A tall grease tank on a vehicle needs steadying halfway up, where a clamp band ties it back to a steel plate. This part sits between plate and tank. The datum is the plate's front face, midway between its two bolts.

- Plate: two M8 bolts, 76 mm apart on a level line, heads toward the tank.
- Tank: an upright plastic cylinder, 207 mm in diameter, axis 134 mm ahead of the plate.
- Band: 25 mm wide, 0.8 mm thick, from 13 mm below the bolt line to 12 mm above it. It goes round the tank and must also catch this part.
- The tank must not rock sideways or be dented.
- Load: 110 N forward at the band's mid-height.
- Mud, rain and pressure washing; the band will scrape any coating.
- Quantity: 2,000 a year.

The band scrapes this part and water sits on it, so I use bare 304 stainless, 2 mm thick, laser-cut and folded.

One leg, 106 mm wide, takes the bolts. From its foot a shelf runs forward and ends in an arc of 103.7 mm radius, 0.2 mm clear of the tank. The arc spans about 60°, so the tank can't roll sideways. The shelf's top lies 3 mm under the band and keeps it from slipping down.

A lip 20 mm wide stands up from the shelf against the tank's back. The band passes behind it and draws lip and tank together. The 110 N acts 15.5 mm above the shelf: 1,705 N mm on a section of 13.3 mm³ gives 128 MPa, below the yield of 304 at about 210.

Leg and lip stand only 26.5 mm apart, so the brake needs a gooseneck punch for this U.

The part in build123d (millimetres):

```python
"""Band support. The origin is on the plate's front face, 379 mm straight below the datum; y points to the tank, z up."""

from math import radians, tan
from build123d import *

X, Y, Z = Vector(1, 0, 0), Vector(0, 1, 0), Vector(0, 0, 1)
ADD, CUT = Mode.ADD, Mode.SUBTRACT
SUPPORT_BOLTS = [(-38, 379), (38, 379)]
STRIP, SHELF_Z, SUPPORT_TOP, SUPPORT_HALF, CRADLE_HALF, LIP_HALF, LIP_TOP = 2, 361, 397, 53, 62, 10, 391
AXIS_Y = 134
TANK_R = 103.5


def facing(origin, way, across=None):
    return Plane(origin=origin, x_dir=across, z_dir=way)


def outline(points, plane=Plane.XY):
    """A closed face; a third number rounds that corner."""
    face = Face(Wire.make_polygon([p[:2] for p in points]))
    for x, y, *radius in points:
        if radius:
            face = face.fillet_2d(radius[0], [face.vertices().sort_by_distance((x, y, 0))[0]])
    return plane * face


def revolved(points):
    return Solid.revolve(outline(points, Plane.XZ), 360, Axis.Z)


def prism(face, way, mode=ADD):
    add(Solid.extrude(face, way), mode=mode)


def hole(at, along, d, depth, flat=False):
    """Depth is that of the full diameter."""
    return {"at": Vector(at), "along": Vector(along).normalized(), "d": d, "depth": depth, "angle": 180 if flat else 118}


def point_of(h):
    return h["d"] / 2 * tan(radians(90 - h["angle"] / 2))


def drill(holes):
    cuts = []
    for h in holes:
        plane, r, lead = facing(h["at"], h["along"]), h["d"] / 2, -2 * ("slanted" in h)
        mouth = [(h["thread"][0] / 2, 0), (h["thread"][0] / 2, h["length"]), (r, h["length"])] if "thread" in h else [(r, lead)]
        cuts.append(plane * revolved([(0, lead), *mouth, (r, h["depth"]), (0, h["depth"] + point_of(h))]))
        if "countersink" in h:
            cuts.append(plane * revolved([(0, 0), (h["countersink"] / 2, 0), (0, h["countersink"] / 2)]))
    add(cuts, mode=CUT)


LIP_Y = AXIS_Y - TANK_R


def cradle():
    """The shelf that the tank leans on, notched for the lip that the band goes round."""
    with BuildSketch() as shelf:
        add(outline([(-SUPPORT_HALF, 3 * STRIP), (SUPPORT_HALF, 3 * STRIP), (CRADLE_HALF, 42, 5), (48, 46), (-48, 46), (-CRADLE_HALF, 42, 5)]))
        with Locations((0, AXIS_Y)):
            Circle(TANK_R + 0.2, mode=CUT)
        with Locations((0, LIP_Y - 3 * STRIP)):
            Rectangle(2 * (LIP_HALF + STRIP), 20, align=(Align.CENTER, Align.MIN), mode=CUT)
    return shelf.face()


top = SHELF_Z + STRIP
with BuildPart() as support:
    prism(outline([(0, SUPPORT_TOP), (0, SHELF_Z, 2 * STRIP), (3 * STRIP, SHELF_Z), (3 * STRIP, top), (STRIP, top, STRIP), (STRIP, SUPPORT_TOP)],
                  Plane.YZ.offset(-SUPPORT_HALF)), X * 2 * SUPPORT_HALF)
    fillet(support.edges().filter_by(Axis.Y).group_by(Axis.Z)[-1], 5)
    prism(cradle().moved(Pos(Z=SHELF_Z)), Z * STRIP)
    prism(outline([(LIP_Y - 3 * STRIP, SHELF_Z), (LIP_Y, SHELF_Z, 2 * STRIP), (LIP_Y, LIP_TOP), (LIP_Y - STRIP, LIP_TOP), (LIP_Y - STRIP, top, STRIP),
                   (LIP_Y - 3 * STRIP, top)], Plane.YZ.offset(-LIP_HALF)), X * 2 * LIP_HALF)
    drill([hole((x, 0, z), Y, 9, STRIP) for x, z in SUPPORT_BOLTS])

result = support.part
```
